A removable housing covers the drive units on a tower's flank, and it needs a lid. Take the tower's wall plane as datum. The housing is 1,030 mm wide and stands 340 mm out from the wall. Its two outer corners are cut at 45 degrees, 80 mm along each side. Its walls are 1.5 mm steel.

The lid starts on the housing's upper edge, slopes in at 55 degrees on the three outer sides and both corner cuts, and ends flat, 100 mm higher, level with the tower's roof. On the tower side it stays open and meets the tower's own eave, which leans back 70 mm over the same height; the two must not touch when the housing is lifted away.

Housing and lid weigh about 50 kg and come off together, hung from above on a sling. They are first drawn straight out from the wall, since the housing's sides reach 17 mm in behind the wall plane, and their screw tabs 25 mm, under the tower's trim. Indoor use. 200 a year.

With 200 a year and only flat faces, this is a folding job: one 1.5 mm DC01 blank, the same sheet as the walls, so the two weld well.

The blank is a flat top about 887 mm wide with five flaps, one for each side and corner cut, each folded down by 55 degrees. The flaps widen toward their lower edge so that neighbours run side by side along the corners, with a gap of 1 to 3 mm. Each fold stops 0.6 mm short of the corner, so the bends do not run into each other. The four corner gaps are welded shut over a copper bar, the whole lower edge is welded to the housing, and all these seams are dressed smooth.

On the tower side, the ends of the two side flaps are cut back along the eave's slope, which leaves 1 to 2 mm of air. Two 40 x 16 mm slots in the top, 500 mm apart, take the sling's hooks, about 250 N each. They lie 248 mm from the wall, in line with the centre of gravity, so the housing hangs upright; halfway out, at 170 mm, it would hang 4 degrees askew, with its foot toward the tower.

Bare sheet is too weak for the hooks. At 170 mm from the wall, 98 mm from the front fold, about 240 mm of sheet would carry each hook, and 250 x 98 / (240 x 1.5² / 6) gives 270 MPa, while DC01 can yield at 140. At 248 mm the fold is only 20 mm away, but just 80 mm of sheet would carry each hook, which still gives 167 MPa. So a 60 x 5 mm flat of S235 steel, 600 mm long, is welded under the top along the front fold, by both its long edges and before the lid goes on the housing, and the slots are cut through both. The flat spreads the two pulls over its length, and the sheet at the fold bears 2 x 250 x 20 / (600 x 1.5² / 6) = 44 MPa.

The model, in FreeCAD:

```python
"""Housing cap.

x counts from the housing's middle and y from the tower's middle, so the wall plane is y = 450.
z = 0 is the lid's flat top, level with the roof; the lower edge lies at z = -100.
"""

from math import radians, sin, tan

import FreeCAD as App
import Part
from FreeCAD import Vector

SIDES = (1, -1)
HALF = 450
HEIGHT = 3930
SKIN = 1.5
EAVE_Z = 3830
ROOF_SLOPE = 55
ROOF_INSET = (HEIGHT - EAVE_Z) / tan(radians(ROOF_SLOPE))
HOUSING_HALF = 515
HOUSING_Y = 790
HOUSING_BEVEL = 80
SLING = (250, 698)  # in line with the centre of gravity of housing and lid
SLING_FLAT = (600, 60, 5)  # carries the hooks; welded under the top, and drawn in one piece with it

Z = Vector(0, 0, 1)


def symmetric(half):
    """An outline from its right half."""
    return [*half, *[(-u, v) for u, v in reversed(half)]]


def plate(points, thickness):
    return Part.Face(Part.makePolygon([*points, points[0]])).extrude(thickness)


def slot(x, y, z, length, width, depth):
    r = width / 2
    c = length / 2 - r
    edges = [
        Part.LineSegment(Vector(x - c, y - r, z), Vector(x + c, y - r, z)),
        Part.Arc(Vector(x + c, y - r, z), Vector(x + c + r, y, z), Vector(x + c, y + r, z)),
        Part.LineSegment(Vector(x + c, y + r, z), Vector(x - c, y + r, z)),
        Part.Arc(Vector(x - c, y + r, z), Vector(x - c - r, y, z), Vector(x - c, y - r, z)),
    ]
    return Part.Face(Part.Wire([e.toShape() for e in edges])).extrude(Z * depth)


def flange(a, b, angle, t, reach, flare):
    """Folds a flange down on to the left of the edge a-b of a level plate's underside."""
    width, way = (b - a).Length, (b - a).normalize()
    centre = a - Z * t
    root = Part.Face(Part.makePolygon([a, a + Z * t, b + Z * t, b, a]))
    bend = root.revolve(centre, way * -1, angle)
    turn = App.Rotation(way * -1, angle)
    start = centre + turn.multVec(a - centre)
    down, normal = turn.multVec(Z.cross(way)), turn.multVec(Z)
    leaf = plate(
        [
            start,
            start + way * width,
            start + way * (width + flare[1]) + down * reach,
            start - way * flare[0] + down * reach,
        ],
        normal * t,
    )
    return [bend, leaf]


slope, eighth = radians(ROOF_SLOPE), tan(radians(22.5))
setback = 2 * SKIN * tan(slope / 2)
inset, reach = ROOF_INSET + setback, (HEIGHT - EAVE_Z) / sin(slope) - setback
w, y, bevel = HOUSING_HALF - inset, HOUSING_Y - inset, HOUSING_BEVEL - inset * (1 - eighth)
outline = symmetric([(w, HALF - ROOF_INSET + 2), (w, y - bevel), (w - bevel, y)])[::-1]
outline = [Vector(u, v, -SKIN) for u, v in outline]
spread = (inset - SKIN * sin(slope)) * eighth

top = plate(outline, Z * SKIN)
pieces = []
for k, (a, b) in enumerate(zip(outline, outline[1:])):
    relief = (b - a).normalize() * 0.6
    flare = (1 - ROOF_INSET if k == 0 else spread, 1 - ROOF_INSET if k == 4 else spread)
    pieces += flange(a + relief, b - relief, ROOF_SLOPE, SKIN, reach, flare)

length, width, t = SLING_FLAT
under, front = -SKIN - t, y - 1  # clear of the bend
pieces.append(Part.makeBox(length, width, t, Vector(-length / 2, front - width, under)))
part = top.multiFuse(pieces).removeSplitter()
for s in SIDES:
    part = part.cut(slot(s * SLING[0], SLING[1], under, 40, 16, SKIN + t))  # for the hooks of a sling

result = part.removeSplitter()
Part.show(result)
```
